Requirements for the gripping element of a twist-locked telescopic handle:

- It works inside an aluminium tube, bore 16.4 mm, that slides and turns over it.
- It sits on a plug between two Ø16.2 flanges 10 mm apart. Between them is a round neck, Ø7.2, with its centre 0.6 mm off the tube's axis. A fin 1.6 mm thick reaches 5 mm from the axis, opposite the throw.
- It must go on the neck from the side, as the flanges are fixed.
- Unlocked, it lets the tube slide, but with enough drag that the handle doesn't drop and the ring turns with the tube.
- Twisting the tube wedges it between neck and bore. Twisting back 50 degrees releases it, and the fin stops it there.
- After a twist of 1 N m it should hold 100 N along the tube.

The handle belongs to a measuring wheel, used outdoors at 0 to 40 °C. 100,000 are needed a year.

The ring has to drag on the bore all the time, yet grip only when twisted, so it is a springy C with a solid shoe inside. Free, it measures 17.1 mm across. The 16.4 mm bore squeezes it, and that gives the drag which turns it with the tube.

The gap is 6.8 mm, a little less than the 7.2 mm neck, so the ring clips on from the side and stays. Its arms are 1.6 mm thick, thin enough to spring.

The shoe, 4 mm wide, stands opposite the gap, with a hollow of 3.8 mm radius for the neck. After a twist the neck bears on this solid part and presses it straight on to the bore. A flat cut on the shoe's edge meets the fin 50 degrees back.

Glass-filled nylon, PA6-GF30, is stiff under the wedge and still springs. The outline is constant over its 9.8 mm length, so it moulds along the axis without slides. Holding force should be tested on samples.

The model, in FreeCAD:

```python
"""Lower lock ring. A springy C, drawn free: the bore closes its arms, and drags it round until the neck bears on its shoe.."""

import FreeCAD as App
import Part
from FreeCAD import Vector
from math import cos, radians, sin

PLAY = 0.2
TUBE_D, TUBE_WALL = (15, 18, 21), 0.8
NECK_D = 7.2
NECK_L = 10
ECCENTRIC = 0.6
FIN_R = 5
FIN_T = 1.6
RING_WALL, SPRUNG, SHOE_W = 1.6, 0.7, 4
BITE, UNLOCK = 75, 50  # degrees from the ring's gap to the neck's throw where the shoe touches, and from there back to the fin


def polar(r, angle, about=(0, 0)):
    return about[0] + r * cos(radians(angle)), about[1] + r * sin(radians(angle))


def bore(k):
    return TUBE_D[k] - 2 * TUBE_WALL


k = 0

r, neck = bore(k + 1) / 2, polar(ECCENTRIC, BITE)
height = NECK_L - PLAY

center = Vector(SPRUNG / 2, 0, 0)
ring = Part.makeCylinder(r + SPRUNG / 2, height, center).cut(
    Part.makeCylinder(r + SPRUNG / 2 - RING_WALL, height, center)
)
gap = Part.makeBox(2 * r, NECK_D - 0.4, height, Vector(0, -(NECK_D - 0.4) / 2, 0))
shoe = Part.makeBox(r - 1, SHOE_W, height, Vector(1 - r, neck[1] - SHOE_W / 2, 0))
neck_hole = Part.makeCylinder(
    NECK_D / 2 + PLAY, height, Vector(neck[0] + PLAY, neck[1], 0)
)
fin = Part.makeBox(
    FIN_R + 1, FIN_T, height, Vector(-(FIN_R + 1), -FIN_T / 2, 0)
).rotated(Vector(0, 0, 0), Vector(0, 0, 1), BITE - UNLOCK)

result = ring.cut(gap).fuse(shoe).cut(neck_hole).cut(fin).removeSplitter()
Part.show(result)
```
